- Function: the handle by which one person lifts a centrifuge rotor out. It also clamps the rotor's yoke to its hub and guides the release button.
- Datum: the rotor's axis, and the yoke's top face as z = 0.
- Hub: M24 x 1.5 internal thread from z = -0.5 down to -20, in line with the axis.
- Yoke: its top face is flat from a 40 mm bore, which the hub's spigot fills, out to 56 mm across.
- Button: 24 mm across and 24 mm high, underside at +16 when released, 10 mm of travel.
- Button spring: 14 mm outside, between z = -8 and the button.
- Release rod: 10 mm across, on the axis. A clip on it needs a stop face at z = -17.
- Load: rotor with four full bottles, 16 kg, so about 160 N.
- Room: the buckets' rims swing to within 40 mm of the axis.
- Bare or gloved hands, spills, water and ethanol.
- 2,500 a year.

The knob has to be gripped, screwed down and bored for the button, all about one axis. It is turned from 303 stainless bar, which keeps thread, clamping face and bores in line and suits water and ethanol.

For the hand, a 46 mm neck flares to a 57 mm rim. Fingers hook under the slope, so lifting 160 N does not depend on friction. The slope is 5 mm high and 5.5 mm wide, so it still pushes the fingers outward: without friction they must press inward with 160 x 5 / 5.5 = 145 N, shared among them. The rim stays well inside the buckets' 40 mm radius.

The neck's flat underside presses on the yoke. The hub ends 0.5 mm lower, so the thread clamps the yoke and does not bottom on the hub. Four 3.5 mm holes in the top take a pin spanner.

The bore has three diameters:
- 24.2 mm guides the button, and its floor at z = +6 stops it after 10 mm.
- 15 mm holds the spring.
- 10.1 mm guides the rod.

The threaded stem ends at z = -17, where the rod's clip meets it and stops the button's return.

The part in CadQuery (millimetres):

```python
"""Rotor knob. z points up along the rotor's axis; the yoke's top face, z = 0 in the brief, is at z = 238 (KNOB_Z) here."""

from math import cos, radians, sin
import cadquery as cq


def polar(r, angle):
    return r * cos(radians(angle)), r * sin(radians(angle))


KNOB_THREAD = 24
SWING_Z = 215
BOSS_HALF = 23
KNOB_Z, KNOB_TOP, KNOB_R, NECK_R, KNOB_END, SPANNER_R = SWING_Z + BOSS_HALF, 264, 28.5, 23, 221, 17
BUTTON_R = 12
BUTTON_Z = 254
STROKE = 10
SPRING_Z = 230
ROD_R = 5

# points (radius, z)
KNOB_OUTSIDE = [(KNOB_THREAD / 2 - 1, KNOB_END), (KNOB_THREAD / 2, KNOB_END + 1), (KNOB_THREAD / 2, KNOB_Z - 3), (KNOB_THREAD / 2 - 1.1, KNOB_Z - 3), (KNOB_THREAD / 2 - 1.1, KNOB_Z), (NECK_R, KNOB_Z),
                (NECK_R, KNOB_TOP - 10), (KNOB_R, KNOB_TOP - 5), (KNOB_R, KNOB_TOP - 0.5), (KNOB_R - 0.5, KNOB_TOP)]
KNOB_INSIDE = [(BUTTON_R + 0.1, KNOB_TOP), (BUTTON_R + 0.1, BUTTON_Z - STROKE), (7.5, BUTTON_Z - STROKE), (7.5, SPRING_Z), (ROD_R + 0.05, SPRING_Z), (ROD_R + 0.05, KNOB_END)]
SPANNER_HOLES, SPANNER_HOLE = [polar(SPANNER_R, a) for a in (45, 135, 225, 315)], (3.5, 5)

knob = (
    cq.Workplane("XZ")
    .polyline(KNOB_OUTSIDE + KNOB_INSIDE)
    .close()
    .revolve(360, (0, 0, 0), (0, 1, 0))
)
spanner_holes = (
    cq.Workplane("XY", origin=(0, 0, KNOB_TOP))
    .pushPoints(SPANNER_HOLES)
    .circle(SPANNER_HOLE[0] / 2)
    .extrude(-SPANNER_HOLE[1])
)

result = knob.cut(spanner_holes)
```
